- Backs up a robot's touch screen, which is taped into the head from below, when somebody leans on the glass.
- Datum: middle of the screen's driver board, on the screen's flat back, which is 260 mm wide.
- Two such supports cross the back, 55 mm above and below the datum. The board between them is 70 mm high and 14 mm thick.
- At each end, 137 mm from the middle, a welded bush with an M4 thread ends level with the screen's back. The bushes may sit 0.5 mm out of place.
- Load: a hand's push of 50 N, shared by both.
- Must come off to change the screen.
- 200 a year.

Tape alone would creep under repeated pushes, so something has to stand behind the screen. The bushes end level with its back, so a flat strip touches both and needs no bends.

It is cut by laser from 3 mm aluminium, 18 × 292 mm, and left bare, since it is hidden and dry. Its edge stays 11 mm clear of the driver board. The holes are 5.5 mm for M4 screws, which gives 0.75 mm of play all round for bushes that were welded slightly off.

With 25 N spread along the 274 mm between screws, the strip sees about 32 MPa. On its own, with loose ends, it would bow by 2.4 mm. In practice the taped rim and the stiff glass take part of the load. That is the trade-off for a thin, flat strip, and it should be tried with a hand on the glass.

The part in build123d (millimetres):

```python
"""Screen strap. Two of them, on bushes welded under the head, back the screen against a hand.

Drawn from its own middle, 55 mm above or below the driver board's; y runs across the screen, and the face at z = 3 lies on the screen's back.
"""

from build123d import *

T_DECK = 3
FLOAT_HOLE = 5.5  # for M4 screws into welded bushes
SCREEN_BUSH_Y = 137
SCREEN_STRAP_W = 18

with BuildPart() as strap:
    with BuildSketch():
        RectangleRounded(SCREEN_STRAP_W, 2 * SCREEN_BUSH_Y + SCREEN_STRAP_W, 3)
        with GridLocations(0, 2 * SCREEN_BUSH_Y, 1, 2):
            Circle(FLOAT_HOLE / 2, mode=Mode.SUBTRACT)
    extrude(amount=T_DECK)

result = strap.part
```
